Body of a robot arm's big joint. Datum: the side port's axis (x) crosses the joint's axis (z, toward the lid); angles from x.

- Gear: Ø142, enters from −z, seats at z −31. Twelve M5 screws, radius 66, every 30°, enter 10 mm. Ø150 seam rings end at z −79.5.
- Stator: Ø110, z −13 to 17, windings 9 mm beyond each end.
- Ø24 shaft through to a brake above z 33. Ø4 brake pin at y 30.5; Ø10 lead sleeve at radius 43.5, 135°.
- Electronics: six M3 studs, 8 mm, on z 32, radius 60, every 60° from 30°.
- Lid: Ø150 rim sloping 20°, z 55 at the axis, highest at the port.
- Port: flange seats at x 83, register Ø145.8 × 4.5. Ten M6 screws, radius 65.5, ±30° to ±150° from +z, enter up to 9.5 mm; 3 mm pin toward −z, M2.5 radial screw toward +z.
- A 6 mm wire bundle climbs from port to lid at x 65.

500 N·m; IP54; 6,000 yearly.

Six thousand a year, with a port growing from a barrel, calls for die casting in A380. Cores draw from the gear end, the lid end and the port.

The gear's Ø142 inside a Ø150 barrel leaves a 4 mm wall. Gear and stator seats are bored in one setting, so motor and gear share an axis. A 5 mm deck behind the stator guides the brake pin, and posts just outside it take the studs.

The stator sits in its own sleeve, which draft thickens from 3.4 mm at the stator's lid end to 4.2 mm at its gear end. Between sleeve and barrel at least 10 mm stays open, where the wires climb.

In the port, ribs and bosses replace solid metal. An M6 hole there would need a 4.5 mm core pin nearly 50 mm long. The holes are M10 × 1.25 instead, for steel inserts with M6 inside, and their pins are 8.3 mm thick. The inserts sit 0.3 mm under the seat, so the flange beds on machined metal.

Powder coating finishes the outside.

The part in build123d (millimetres):

```python
"""Large housing."""

from dataclasses import dataclass
from functools import cache
from math import cos, hypot, radians, sin, sqrt, tan
from build123d import *

PITCH = {2: 0.4, 2.5: 0.45, 3: 0.5, 4: 0.7, 5: 0.8, 6: 1, 8: 1.25}
CLEARANCE = {2: 2.4, 2.5: 2.7, 3: 3.4, 4: 4.5, 5: 5.5, 6: 6.6, 8: 8.5}
COUPLING_ANGLES = [side * a for side in (1, -1) for a in range(30, 151, 30)]
PILOT = 4.5  # depth of a port's recess
LIP = 2  # wall round that recess
KEY_PLATE = 6.5
STOP_PIN = (3, 8, 5, 2.98)  # diameter, length, depth in its hole, reamer
INSERT = (10, 1.25, 10)  # bonded steel bushes in the large port, whose deep bosses need stouter core pins than an M6 hole takes: thread, pitch, length
INSERT_SUNK = 0.3  # under the seat, so that the flange beds on the machined face
ALIGN_SCREW, ALIGN_AT = 2.5, 2.2
ALIGN_SPOT = (5.5, 0.8)  # the seat of its head in a casting: diameter, depth
WALL = 3
DECK = 5  # wall behind the motor
WEB = 4  # wall behind the gear
RIM_WALL = RIB = 2.5
DRAFT, DEEP_DRAFT, RIB_DRAFT = 1.5, 1.1, 2
STOCK = 0.5
PILLARS = {"Lower": (18, 8, 10), "Middle": (18, 0, 0), "Upper": (7, 6, 0), "Long": (40, 8, 0)}  # M3: body, stud below, stud above; 0 is a tapped end
BRAKE_PIN = (4, 9, 2.5, 5)  # its guides in deck and heat-sink plate, collar, collar height, stop shoulder
BEARING_SPRING = 0.8  # fitted height of the spring behind the front bearing
LEAD_ANGLE = 135
LEAD_CLEAR = 2
WIRE, HEAVY_WIRE = 2, 2.6  # 1.3 and 2.5 mm2 of fine strands in thin-wall ETFE for 150 C; the bus pair is as thick as the first
BUSH_WALL = 1.5


@dataclass(frozen=True)
class Spindle:
    """Diameters of what turns with a motor; base, shoulder and elbow share one set"""

    name: str
    bearing: str
    journal: float
    bearing_outside: float
    bearing_width: float
    inner_ring: float
    cam_seat: float
    rotor_seat: float
    hub_seat: float
    bore: float
    axle: float
    axle_bore: float
    star_bore: float
    clip_groove: tuple  # for the clutch's lugless circlip: diameter, ring thickness
    star: float
    disc: float
    magnet: float
    lining: float
    lead_hole: float
    plug_row: float  # from the axis to the four plugs of the harness
    port_wire: float
    shaft_seal: tuple  # on the journal: outside, width
    axle_seal: tuple  # between shaft and axle: outside, width
    shaft_ring: tuple  # lugless retaining ring: groove diameter, thickness, breadth
    bore_ring: tuple  # likewise

    pin_radius = property(lambda s: s.star / 2 + 2.5)
    axle_foot = property(lambda s: s.axle + 0.5)
    axle_end = property(lambda s: s.axle - 1)
    hub_r = property(lambda s: s.star_bore / 2 - 0.1)
    eye = property(lambda s: s.axle_end / 2 + BUSH_WALL)  # radius of the hole in the guide plate


HEAVY = Spindle(
    "Large", "6805", 25, 37, 7, 28.8, cam_seat=28, rotor_seat=24, hub_seat=22, bore=18, axle=15, axle_bore=12, star_bore=30, clip_groove=(29, 1.2), star=56, disc=48, magnet=36,
    lining=40, lead_hole=10, plug_row=26, port_wire=HEAVY_WIRE, shaft_seal=(32, 4), axle_seal=(21, 3), shaft_ring=(24.2, 1.2, 2), bore_ring=(38.2, 1.5, 2.3),
)
LIGHT = Spindle(
    "Small", "6803", 17, 26, 5, 19.9, cam_seat=19, rotor_seat=16, hub_seat=15, bore=12, axle=10, axle_bore=7, star_bore=20, clip_groove=(19, 1.2), star=38, disc=32, magnet=24,
    lining=27, lead_hole=8, plug_row=19, port_wire=WIRE, shaft_seal=(23, 3), axle_seal=(14, 3), shaft_ring=(16.4, 1.2, 1.75), bore_ring=(26.8, 1.2, 1.75),
)


@dataclass(frozen=True)
class Module:
    """One size of joint. Its origin is where the port's axis crosses the joint's, with z toward the lid and x out of the port."""

    name: str
    spindle: Spindle
    r: float  # barrel and port
    out: float  # to the face of the output flange
    port: float  # to the seat in the port
    top: float  # to the top of the lid
    rim: float  # to the middle of the slanted rim
    slant: float
    seam: float  # from the flange face to the barrel
    deck: float
    bolt: tuple  # coupling: thread, length, radius
    lid_angles: tuple
    lid_radius: float
    gear_size: int
    gear_r: float
    spline_r: float
    cup_r: float
    stack: tuple  # from the flange face: circular spline, outer ring, end plate, shoulder
    teeth_width: float
    gear_screw: tuple  # thread, length, radius
    flange_screw: tuple  # thread, length, radius
    motor: tuple  # stator, rotor, stack length, end turns
    grams: tuple  # flexspline, circular spline, wave generator, stator, rotor
    rating: tuple  # the gear's greatest mean N m, the joint's peak N m, degrees a second, A rms at that peak, the motor's N m per A
    clutch: tuple  # the slip clutch's wave spring: newtons as fitted, free length
    lead: float  # the wires of the motor and those in the axle

    end = property(lambda m: m.seam - m.out)
    shoulder = property(lambda m: m.stack[3] - m.out)
    stator_top = property(lambda m: m.deck - DECK - 1 - m.motor[3])
    flange_floor = property(lambda m: m.stack[0] - m.spindle.bearing_width - BEARING_SPRING)
    plate = property(lambda m: m.stack[3] - m.stack[2])
    rear_bearing = property(lambda m: m.stack[3] - m.spindle.shaft_seal[1] - 2 - m.spindle.bearing_width)  # from the flange face
    sleeve_r = property(lambda m: m.motor[0] / 2 + WALL)
    riser = property(lambda m: (m.sleeve_r + m.r - WALL) / 2)  # where the wires climb from the port
    board_r = property(lambda m: m.lid_radius + 5)
    gear_angles = property(lambda m: [(m.lid_angles[0] + a) % 360 for a in range(0, 360, 30)])


LARGE = Module(
    "Large", HEAVY, r=75, out=93, port=83, top=92, rim=55, slant=20, seam=13.5, deck=32, bolt=(6, 16, 65.5), lid_angles=(30, 90, 150, 210, 270, 330), lid_radius=60,
    gear_size=32, gear_r=71, spline_r=55, cup_r=40.5, stack=(15, 27, 57, 62), teeth_width=14, gear_screw=(5, 45, 66), flange_screw=(5, 20, 50),
    motor=(110, 64, 30, 9), grams=(1450, 1250, 300, 1450, 430), rating=(216, 330, 120, 18, 0.23), clutch=(350, 5.2), lead=HEAVY_WIRE,
)
MEDIUM = Module(
    "Medium", HEAVY, r=58, out=71.8, port=63, top=72, rim=45.5, slant=18, seam=11, deck=13, bolt=(4, 14, 50), lid_angles=(45, 135, 225, 315), lid_radius=47,
    gear_size=25, gear_r=55, spline_r=42.5, cup_r=31, stack=(14, 20, 43, 47), teeth_width=10, gear_screw=(4, 35, 51), flange_screw=(4, 16, 38.5),
    motor=(85, 49, 16, 7), grams=(680, 560, 140, 600, 170), rating=(108, 150, 180, 12, 0.16), clutch=(155, 5.2), lead=WIRE,
)
SMALL = Module(
    "Small", LIGHT, r=45, out=65.7, port=50, top=59, rim=35.5, slant=20, seam=11.5, deck=2, bolt=(3, 12, 38), lid_angles=(60, 180, 300), lid_radius=34,
    gear_size=17, gear_r=40, spline_r=30, cup_r=21.5, stack=(11, 15, 33, 37), teeth_width=6.5, gear_screw=(3, 30, 37), flange_screw=(3, 14, 27),
    motor=(60, 33, 13, 5), grams=(310, 240, 60, 240, 70), rating=(39, 56, 180, 6, 0.12), clutch=(75, 4.8), lead=WIRE,
)
PORT_BOSS = {LARGE: 16, MEDIUM: 7, SMALL: 6}  # width round a coupling thread
ON_FLOOR = (Align.CENTER, Align.CENTER, Align.MIN)


def polar(radius, angle, z=0):
    return Vector(radius * cos(radians(angle)), radius * sin(radians(angle)), z)


def lean(depth, draft=DRAFT):
    """How far a drafted wall moves over that depth."""
    return depth * tan(radians(draft))


def section(*corners, rounded=False):
    """Half section of a round piece. A corner is (radius, z) or (radius, z, its chamfer or radius)."""
    with BuildSketch(Plane.XZ) as half:
        with BuildLine():
            Polyline(*[c[:2] for c in corners], close=True)
        make_face()
        for r, z, size in (c for c in corners if len(c) == 3):
            (fillet if rounded else chamfer)(half.vertices().sort_by_distance((r, z, 0))[0], size)
    return half.sketch


def bar(a, b, width):
    """A round-ended bar from a to b in the sketch being built."""
    SlotCenterPoint((Vector(a) + Vector(b)) / 2, b, width)


@dataclass(frozen=True)
class Bore:
    """A drilled hole: its mouth, direction, size and full-size depth; tapped to a depth, or reamed."""

    at: Vector
    along: Vector
    d: float
    depth: float
    tapped: float = 0
    reamed: bool = False
    fine: float = 0

    pitch = property(lambda h: h.fine or PITCH[h.d])
    drill = property(lambda h: round(h.d - h.pitch + 0.01, 1) if h.tapped else round(h.d - 0.2 * h.reamed, 1))


def tapped(at, along, d, length, fine=0):
    """A blind thread for a screw that enters by that length."""
    pitch = fine or PITCH[d]
    return Bore(Vector(at), Vector(along), d, length + 3.5 * pitch, tapped=length + 1.75 * pitch, fine=fine)


def drill(holes):
    """Cuts the holes out of the piece being built."""
    tools = []
    for h in holes:
        full = min(h.tapped, h.depth) or h.depth - h.reamed
        steps = [(h.d / 2, full), (h.drill / 2, full), (h.drill / 2, h.depth)] if full < h.depth else [(h.d / 2, full)]
        with BuildPart() as tool:
            revolve(section((0, -0.5), (h.d / 2, -0.5), *steps, (0, h.depth + 0.3 * h.drill)), Axis.Z)
        tools.append(Plane(h.at, z_dir=h.along) * tool.part.solid())
    add(tools, mode=Mode.SUBTRACT)


def seat_holes(m, seat=Plane.XY, aligned=True):
    """The receiving half of a coupling: ten threads, the stop pin's hole and the alignment screw's."""
    d, length, radius = m.bolt
    place = seat.from_local_coords
    holes = [tapped(place(polar(radius, a)), -seat.z_dir, d, length - KEY_PLATE) for a in COUPLING_ANGLES]
    holes.append(Bore(place(polar(radius, 180)), -seat.z_dir, STOP_PIN[3], STOP_PIN[2] + 1, reamed=True))
    return holes + [Bore(place((m.r, 0, ALIGN_AT)), -seat.x_dir, CLEARANCE[ALIGN_SCREW], LIP + 0.5)] * aligned


def seat_lip(m):
    """Corners of the lip that pilots a flange, from the outside in."""
    return [(m.r, PILOT - 0.1), (m.r - LIP, PILOT - 0.1, 0.4), (m.r - LIP, 0)]


def port_plane(m):
    return Plane((m.port, 0, 0), x_dir=(0, 0, 1), z_dir=(1, 0, 0))


def rim_plane(m, lift=0, share=0, top=0):
    """The slanted rim, lifted; with a share, a plane that far on the way to the level top."""
    slope = tan(radians(m.slant)) * (1 - share)
    return Plane((0, 0, (m.rim + lift) * (1 - share) + top * share), x_dir=(1, 0, slope), z_dir=(-slope, 0, 1))


@cache
def port_neck(m):
    """The port and its blend: a loft from the round mouth to a saddle just under the barrel's skin."""
    low, high = -m.end - 0.8, m.r + 3

    def point(angle, t):
        s, c = sin(radians(angle)), cos(radians(angle))
        y = (m.r - 0.12) * s * (1 - 0.22 * c * c)
        foot = Vector(sqrt((m.r - 0.06) ** 2 - y * y), y, ((high + low) / 2 + (high - low) / 2 * c) * c * (1 + 0.3 * s * s))
        corner = Vector(m.r * (hypot(c, 0.3 * s) - 0.05 * s * s), m.r * s, m.r * c)
        return Vector(m.port - 0.3, m.r * s, m.r * c) * (1 - t) ** 2 + corner * (2 * t * (1 - t)) + foot * t**2

    rows = [[point(7.5 * k, step / 4) for k in range(48)] for step in range(5)]
    rows = [[Vector(m.port + PILOT + STOCK, p.Y, p.Z) for p in rows[0]], *rows, [Vector(0, 0.9 * p.Y, p.Z) for p in rows[-1]]]
    rings = [Wire([Edge.make_spline(row, periodic=True, parameters=list(range(49)))]) for row in rows]
    walls = [Shell.make_loft(run, ruled=len(run) == 2).face() for run in (rings[:2], rings[1:-1], rings[-2:])]
    return Solid(Shell([*walls, Face(rings[0]), Face(rings[-1])]))


@cache
def housing_skin(m, end):
    with BuildPart() as skin:
        with Locations((0, 0, end - STOCK)):
            Cylinder(m.r, m.top - end, align=ON_FLOOR, rotation=(0, 0, 180))
        split(bisect_by=rim_plane(m), keep=Keep.BOTTOM)
        add(port_neck(m))
    return skin.part


def radial_ribs(inner, outer, width, top, bottom, angles, draft=DRAFT):
    """Round-ended ribs that widen from their top down."""
    with BuildPart() as ribs:
        with BuildSketch(Plane.XY.offset(top)):
            with Locations([Rot(Z=a) * Pos((inner + outer) / 2, 0) for a in angles]):
                SlotCenterToCenter(outer - inner, width)
        extrude(amount=top - bottom, dir=(0, 0, -1), taper=-draft)
    return ribs.part


def core_pin(h, depth, draft=RIB_DRAFT):
    """Adds to the core being built the tapered pin that hollows the boss of a thread."""
    with Locations(Plane(h.at - h.along, z_dir=h.along)):
        Cone(h.drill / 2 - 0.25, h.drill / 2 - 0.25 - lean(depth + 1, draft), depth + 1, align=ON_FLOOR)


def barrel_wall(m, floor):
    """Corners of the room inside a barrel, from its floor out past the rim."""
    return [(m.r - RIM_WALL - lean(m.top - floor, DEEP_DRAFT), floor, 1.5), (m.r - RIM_WALL, m.top), (0, m.top)]


@cache
def gear_core(m):
    """The rooms for gear and stator, as cast."""
    start, step, stop, roof = m.end - STOCK - 1, m.shoulder - STOCK, m.stator_top - STOCK, m.deck - DECK
    gear, stator, eye = m.gear_r - 0.3, m.motor[0] / 2 - 0.3, m.spindle.journal / 2 + 1
    with BuildPart() as core:
        rooms = [(gear, start), (gear - lean(step - start), step, 1), (stator, step), (stator - lean(stop - step), stop, 0.8), (stator - 3, stop), (stator - 3.5, roof, 1.5)]
        revolve(section((0, start), *rooms, (eye + 0.4, roof), (eye, m.deck), (0, m.deck), rounded=True), Axis.Z)
        if m is LARGE:
            for h in gear_holes(m):
                core_pin(h, h.depth)
    return core.part


@cache
def lid_core(m):
    """The room round the motor's sleeve and over the deck, less the bosses for gear screws and pillars."""
    web, d = m.shoulder + WEB, m.gear_screw[0]
    with BuildPart() as core:
        revolve(section((0, m.deck), (m.sleeve_r, m.deck), (m.sleeve_r + lean(m.deck - web), web, 1.5), *barrel_wall(m, web), rounded=True), Axis.Z)
        add(radial_ribs(m.sleeve_r, m.r, d + 3, m.shoulder + round(gear_holes(m)[0].depth + 2.7), web - 1, m.gear_angles), mode=Mode.SUBTRACT)
        add(radial_ribs(m.sleeve_r, m.r, 5.5, m.deck, web - 1, m.lid_angles, DEEP_DRAFT), mode=Mode.SUBTRACT)
    return core.part


def port_holes(m, seat=None):
    *screws, pin, alignment = seat_holes(m, seat or port_plane(m))
    d, pitch, length = INSERT
    return [*(tapped(h.at, h.along, d, length + INSERT_SUNK, pitch) if m is LARGE else h for h in screws), pin, alignment]


@cache
def port_core(m):
    """The ribbed pockets in a port, its slot-shaped wire channel and its recess, as cast."""
    floor, inside, channel, radius = round(0.36 * m.r) - m.port, m.r - WALL - 0.3, round(m.r / 3), m.bolt[2]
    with BuildPart() as core:
        revolve(section((0, floor), (inside - lean(-floor, DEEP_DRAFT), floor), (inside, STOCK), (0, STOCK)), Axis.Z)
        add(radial_ribs(radius, m.r, PORT_BOSS[m], 1, floor - 1, COUPLING_ANGLES, DEEP_DRAFT), mode=Mode.SUBTRACT)
        add(radial_ribs(radius, m.r, 2 * STOP_PIN[0], 1, floor - 1, [180]), mode=Mode.SUBTRACT)
        for a in range(60, 301, 30):
            add(radial_ribs(channel / 2, radius, RIB, 1, floor - 1, [a]), mode=Mode.SUBTRACT)
        add(radial_ribs(0, m.r, channel + 2 * RIB, 1, floor - 1, [0]), mode=Mode.SUBTRACT)
        if m is LARGE:
            for h in port_holes(m, Plane.XY)[: len(COUPLING_ANGLES)]:
                core_pin(h, -floor - 1, DEEP_DRAFT)
        with Locations((0, 0, -m.port)):
            Cylinder(max(m.r - 1, m.gear_r + RIB), 3 * m.r, rotation=(0, 90, 0), mode=Mode.SUBTRACT)
        with BuildSketch(Plane.XY.offset(1)):
            bar((0, 0), (inside - 1 - channel / 2, 0), channel)
        extrude(amount=m.port + 1 - m.riser, dir=(0, 0, -1), taper=RIB_DRAFT)
        revolve(section((0, STOCK), (m.r - LIP - STOCK - 0.3, STOCK), (m.r - LIP - STOCK + 0.1, PILOT + 2), (0, PILOT + 2)), Axis.Z)
    return port_plane(m) * core.part


@cache
def housing_casting(m):
    with BuildPart() as casting:
        add(housing_skin(m, m.end))
        for core in (gear_core(m), lid_core(m), port_core(m)):
            add(core, mode=Mode.SUBTRACT)
    return casting.part


def cut_seat(m, seat):
    """Machines a coupling's recess and lip, and the seat of its alignment screw, in the casting being built."""
    with BuildPart() as recess:
        revolve(section((0, 0), (0, PILOT + 2), (m.r + 0.5, PILOT + 2), (m.r + 0.5, PILOT - 0.1), *seat_lip(m)[1:]), Axis.Z)
    add(seat * recess.part, mode=Mode.SUBTRACT)
    with Locations(Plane(seat.from_local_coords((m.r, 0, ALIGN_AT)), z_dir=seat.x_dir)):
        Cylinder(ALIGN_SPOT[0] / 2, 2 * ALIGN_SPOT[1], mode=Mode.SUBTRACT)


def housing_bore(m):
    """Gear seat and stator seat, bored in one setting."""
    stator = m.motor[0] / 2
    return section((0, m.end - 2), (m.r + 0.3, m.end - 2), (m.r + 0.3, m.end), (m.gear_r, m.end, 0.5), (m.gear_r, m.shoulder), (stator, m.shoulder, 0.5), (stator, m.stator_top), (0, m.stator_top))


def lead_spot(m):
    s = m.spindle
    return polar(max((m.motor[0] + m.motor[1]) / 4, (s.star + s.lead_hole) / 2 + LEAD_CLEAR), LEAD_ANGLE)


def gear_holes(m):
    d, length, radius = m.gear_screw
    return [tapped(polar(radius, a, m.shoulder), (0, 0, 1), d, length + m.stack[1] - m.stack[3]) for a in m.gear_angles]


def deck_holes(m):
    down = Vector(0, 0, -1)
    return [
        *gear_holes(m),
        *(tapped(polar(m.lid_radius, a, m.deck), down, 3, PILLARS["Lower"][1]) for a in m.lid_angles),
        Bore(Vector(0, m.spindle.pin_radius, m.deck), down, BRAKE_PIN[0], DECK + 2, reamed=True),
        Bore(lead_spot(m) - down * m.deck, down, m.spindle.lead_hole, DECK + 2),
    ]


m = LARGE

with BuildPart() as housing:
    add(housing_casting(m))
    revolve(housing_bore(m), Axis.Z, mode=Mode.SUBTRACT)
    cut_seat(m, port_plane(m))
    drill(port_holes(m) + deck_holes(m))

result = housing.part
```
